A servo motor turns a robot's waist through this gear. Its wheel has 108 teeth of module 2.5, is 25 mm wide and lies on a parallel axis 172.5 mm away; the reduction is 3.6. From the motor's mounting face, the wheel's teeth run from 39 to 64 mm. The motor's shaft is 35 mm in diameter, begins at 8 mm, ends at 50 mm, and has a 10 × 8 × 32 key and an M10 thread in its end. Gear and motor go in together through a 90 mm hole, into a greased room 69 mm deep. Peak torque is 88 N m, at speeds up to 3,024 rpm. 300 a year.

Half of the wheel lies beyond the shaft's end, so the teeth have to overhang it. The pinion's 30 teeth run from 37 to 66 mm, 2 mm past the wheel at both ends. A recess 48 mm wide and 15.5 mm deep inside the teeth takes the end washer and screw, and still leaves 10.4 mm of metal under the tooth roots.

The tip diameter is 80 mm, which passes the 90 mm hole. Behind the teeth a 56 mm hub reaches back to the shaft's shoulder, so the bore has the full length of the key. At 88 N m the key bears 76 MPa.

The flanks decide the steel. The tooth force is 88 / 0.0375 = 2,350 N; with a load factor of 2 the contact pressure is 474 × √(2 × 2,350 / (75 × 25) × 138 / 108) = 850 MPa. Case-hardened 16MnCr5 bears 1,470. The blank is turned, broached and hobbed, and its bore is ground after hardening.

The part in CadQuery (millimetres):

```python
"""Waist pinion. The motor's mounting face is z = 0, and its shaft points toward -z."""

from math import acos, cos, degrees, pi, radians, sin, tan
import cadquery as cq


def polar(r, angle):
    return r * cos(radians(angle)), r * sin(radians(angle))


LEAD_IN = 0.6
ROOT_RADIUS = 0.8
BACKLASH = 0.1
module, teeth, z0, z1 = 2.5, 30, -66, -37
bore, shaft_length = 35, 50
key_w, key_in_hub = 10, 3.3  # DIN 6885
SHAFT_SHOULDER = 8


def tooth_gap(module, teeth, backlash):
    """The space between two involute teeth of 20 degrees, about the X axis."""
    involute = lambda angle: tan(angle) - angle
    pitch = module * teeth / 2
    base, root, tip = pitch * cos(radians(20)), pitch - 1.25 * module, pitch + 1.15 * module
    half = lambda r: degrees(pi / 2 / teeth + backlash / 2 / pitch - involute(radians(20)) + involute(acos(base / r)))
    flank = [polar(r, half(r)) for r in (base, pitch, tip)]
    other, foot = [(x, -y) for x, y in flank], polar(root, half(base))
    return (
        cq.Workplane("XY", origin=(0, 0, z0))
        .moveTo(*flank[0])
        .threePointArc(flank[1], flank[2])
        .lineTo(*other[2])
        .threePointArc(other[1], other[0])
        .lineTo(foot[0], -foot[1])
        .lineTo(*foot)
        .close()
        .extrude(z1 - z0)
    )


def tip_diameter(module, teeth):
    return module * (teeth + 2)


tip_r, hub_r, recess_r, bore_r = tip_diameter(module, teeth) / 2, 56 / 2, 48 / 2, bore / 2
top = -SHAFT_SHOULDER
recess_top = -shaft_length - 0.5

wheel = (
    cq.Workplane("XZ")
    # outside
    .moveTo(tip_r - LEAD_IN, z0)
    .lineTo(tip_r, z0 + LEAD_IN)
    .lineTo(tip_r, z1 - LEAD_IN)
    .lineTo(tip_r - LEAD_IN, z1)
    .lineTo(hub_r + ROOT_RADIUS, z1)
    .tangentArcPoint((hub_r, z1 + ROOT_RADIUS), relative=False)
    .lineTo(hub_r, top - LEAD_IN)
    .lineTo(hub_r - LEAD_IN, top)
    # inside
    .lineTo(bore_r + LEAD_IN, top)
    .lineTo(bore_r, top - LEAD_IN)
    .lineTo(bore_r, recess_top + LEAD_IN)
    .lineTo(bore_r + LEAD_IN, recess_top)
    .lineTo(recess_r - ROOT_RADIUS, recess_top)
    .tangentArcPoint((recess_r, recess_top - ROOT_RADIUS), relative=False)
    .lineTo(recess_r, z0 + LEAD_IN)
    .lineTo(recess_r + LEAD_IN, z0)
    .close()
    .revolve(360, (0, 0, 0), (0, 1, 0))
)

gap = tooth_gap(module, teeth, BACKLASH).val()
gaps = (
    cq.Workplane("XY")
    .polarArray(0, 180 / teeth, 360, teeth)
    .eachpoint(lambda location: gap.moved(location))
)
wheel = wheel.cut(gaps, clean=False)

keyway = (
    cq.Workplane("XY", origin=(0, 0, z0))
    .box(bore / 2 + key_in_hub, key_w, top - z0, centered=(False, True, False))
)

result = wheel.cut(keyway)
```
